When a wheel hits a kerb, the steering arm must ride up on this hub, turn, and drop home again. z = 0 is the end of the output shaft.

The shaft has a 21-tooth serration, Ø4.7 over Ø4.2 mm, from z −2.35 to 0, with one tooth pointing along the arm at rest; a bearing ends at −2.35 and must not be touched. A Ø2.77 mm sleeve stands on the shaft's end and rises through the hub.

The arm is acetal. Its underside is flat at z 0.8. Outside Ø6.54 mm it has two V hollows, in line with the arm, that fall from z 3.29 by 1.15 mm per 30° for 65° each way. Its leg leaves a Ø8.2 mm space.

A spring presses the arm down with 35 N, rising to 59 N at 30°. Torque reaches 0.26 N m, and 0.46 in a rare blow. The pair runs dry, in dust. 100,000 a year.

Nylon against acetal is a pair that runs without grease, and the hub is small enough to mould in one shot with its serration and cam. I choose PA6.

Two lobes answer the arm's hollows. Their flanks are helical with the same rise, so the faces bear fully at every angle and not on an edge. The crests are cut back 0.12 mm and the flat land lies 0.1 mm below the arm's, so the arm always sits on the flanks and has no slack at centre. At 30° about 32° of each working flank still bear. The rare 0.46 N m will dent them.

The body is 8.0 mm across and starts at z = −2.2, 0.15 mm above the bearing. The serrated socket is 2.2 mm deep with a 0.02 mm press, and its end rests on the shaft. A 2.77 mm hole through the remaining 0.7 mm centres the sleeve.

The part in CadQuery (millimetres):

```python
"""Saver hub. Heights count from the servo's base: the shaft's end, z = 0 in the brief, is at SPLINE_TOP. The arm points along +x."""

import math
import cadquery as cq

WALL = 1.05
DRAFT = 0.5
FIT = 0.05
RUN_IN = 0.2
SHOULDER = 26.15
LEAD_IN, FINE_LEAD_IN = 0.3, 0.15  # the fine one where the wall has no room for more
SPLINE_D, SPLINE_ROOT_D, SPLINE_TEETH, SPLINE_TOP, SPLINE_PRESS = 4.7, 4.2, 21, 32.35, 0.02
SPLINE_LAND = 0.24
HUB_Z, HUB_D, HUB_EDGE = 30.15, 8.0, 0.2
MARK_ANGLE, MARK_Z, MARK_D, MARK_DEPTH = 60, 31.8, 0.9, 0.06
CAM_LOW = 33.15
LOBE_ANGLE, LOBE_BORE, CREST_CUT, LAND_GAP = 65, 6.64, 0.12, 0.1  # each flank's angle round the axis; the arm sits on the flanks alone
SAVER_TRAVEL, SAVER_LIFT = 30, 1.15  # the arm's turn to each side, and its lift there
SLEEVE_D = 2.77
GUIDE_D = 4.3
CUP_D = 8.7
WASHER_Z = 41.35
CAM_RISE = SAVER_LIFT / SAVER_TRAVEL  # mm a degree
CAM_CREST = CAM_LOW + LOBE_ANGLE * CAM_RISE


def lean(height):
    """How far a drafted wall moves over this height."""
    return height * math.tan(math.radians(DRAFT))


def polar(radius, degrees):
    return radius * math.cos(math.radians(degrees)), radius * math.sin(math.radians(degrees))


def spline_outline(play=0.0):
    """Serration of the output shaft; a tooth points along +x."""
    step = 360 / SPLINE_TEETH
    corners = [(d, middle + side * SPLINE_LAND / 2) for d, middle in ((SPLINE_D, 0), (SPLINE_ROOT_D, 0.5)) for side in (-1, 1)]
    return [polar(d / 2 + play, step * (k + part)) for k in range(SPLINE_TEETH) for d, part in corners]


def below_cam(land, bore):
    """All that lies under the saver's cam face: a flat land, and outside the bore two V lobes along the arm.
    Their flanks are helical, so that hub and arm bear face to face at every angle."""
    foot = land - RUN_IN
    height = CAM_CREST + RUN_IN - foot
    path = cq.Wire.makeHelix(360 * CAM_RISE, height, bore / 2, center=cq.Vector(0, 0, foot))
    ramp = (
        cq.Workplane("XZ", origin=(0, 0, foot))
        .moveTo(GUIDE_D / 2, -(height + WALL))
        .rect(CUP_D / 2, height + WALL, centered=False)
        .sweep(path, isFrenet=True)
    )
    flank = ramp.rotate((0, 0, 0), (0, 0, 1), (foot - CAM_CREST) / CAM_RISE).intersect(
        cq.Workplane("XZ").rect(4 * CUP_D, 2 * WASHER_Z).extrude(2 * CUP_D)
    )
    return (
        flank.union(flank.rotate((0, 0, 0), (0, 0, 1), 180))
        .mirror("XZ", union=True)
        .cut(cq.Workplane("XY", origin=(0, 0, SHOULDER)).circle(bore / 2).extrude(WASHER_Z - SHOULDER))
        .union(
            cq.Workplane("XY", origin=(0, 0, SHOULDER))
            .box(2 * CUP_D, 2 * CUP_D, land - SHOULDER, centered=(True, True, False))
        )
    )


height = CAM_CREST - CREST_CUT - HUB_Z
hub = (
    cq.Workplane("XZ", origin=(0, 0, HUB_Z))
    .polyline([
        (0, 0),
        (HUB_D / 2 - HUB_EDGE, 0),
        (HUB_D / 2 - lean(HUB_EDGE), HUB_EDGE),
        (HUB_D / 2 - lean(height), height),
        (0, height),
    ])
    .close()
    .revolve(360, (0, 0, 0), (0, 1, 0))
    .intersect(below_cam(CAM_LOW - LAND_GAP, LOBE_BORE))
)
mark_plane = cq.Plane(
    origin=(*polar(HUB_D / 2 - MARK_DEPTH, MARK_ANGLE), MARK_Z),
    xDir=(0, 0, 1),
    normal=(*polar(1, MARK_ANGLE), 0),
)
hub = hub.cut(cq.Workplane(mark_plane).circle(MARK_D / 2).extrude(WALL))

# Spline socket, and the hole that centres the sleeve
hub = (
    hub.cut(
        cq.Workplane("XY", origin=(0, 0, HUB_Z))
        .polyline(spline_outline(-SPLINE_PRESS / 2))
        .close()
        .extrude(SPLINE_TOP - HUB_Z)
    )
    .cut(
        cq.Workplane(
            obj=cq.Solid.makeCone(
                SPLINE_D / 2 + FINE_LEAD_IN,
                SPLINE_ROOT_D / 2 - FIT,
                LEAD_IN + FINE_LEAD_IN,
                cq.Vector(0, 0, HUB_Z),
            )
        )
    )
    .copyWorkplane(cq.Workplane("XY", origin=(0, 0, CAM_LOW - LAND_GAP)))
    .cskHole(SLEEVE_D, SLEEVE_D + 2 * FINE_LEAD_IN, 90)
)

result = hub
```
